Along each arm of a small quadcopter run three motor leads, 1.1 mm thick, with a plug and socket in them. Something has to keep leads and joint down on the arm, away from the propeller above.

Distances run outward along the arm from the aircraft's centre.
- The arm is flat and 6 mm wide.
- Plug and socket are each 5.8 x 2 mm in section and 4.5 mm long, and meet at 23 mm.
- The joint must stay loose: the socket's wires lead to a soft-mounted board that must not be tied to the frame.
- For a motor change, the mating face must be laid bare without cutting or soldering.
- A propeller guard's hub, 2 mm thick, blocks the arm from 39.8 mm outward. The leads climb over it to the motor.
- 16,000 are needed a year.

A short length of flat tube does all of this, so the part is simply sawn from polycarbonate profile and held down with double-sided tape.

The profile is 7 x 3.2 mm with a 0.5 mm wall. Its inside, 6 x 2.2 mm, leaves 0.1 mm on each side of the joint, which floats instead of being gripped. The tube stands 0.5 mm over each edge of the 6 mm arm.

Length follows from the motor change. The cover sits from 19 to 35.5 mm, 16.5 mm in all, and hides the joint except for the last 0.5 mm of the socket. Freed from its tape and lifted 1 mm off the arm, it slides outward by 4.1 mm. Its inner end then stands just past the mating face at 23 mm, and its outer end stops 0.2 mm short of the guard's hub. A longer cover could not move far enough. The lift is for the leads: flat on the arm, the cover's roof would leave them only 0.7 mm above the hub and pinch them, and lifted it leaves 1.7 mm.

The model, in CadQuery:

```python
"""Wire cover. x runs outward along the arm from the cover's inner end, 19 mm from the aircraft's centre; z = 0 is at half the cover's height."""

import cadquery as cq

COVER_L = 16.5
COVER_W = 7
COVER_H = 3.2
COVER_WALL = 0.5
COVER_R = 0.8

cover = cq.Workplane("YZ").rect(COVER_W, COVER_H).extrude(COVER_L).edges("|X").fillet(COVER_R)
bore = (
    cq.Workplane("YZ")
    .rect(COVER_W - 2 * COVER_WALL, COVER_H - 2 * COVER_WALL)
    .extrude(COVER_L)
    .edges("|X")
    .fillet(COVER_R - COVER_WALL)
)

result = cover.cut(bore)
```
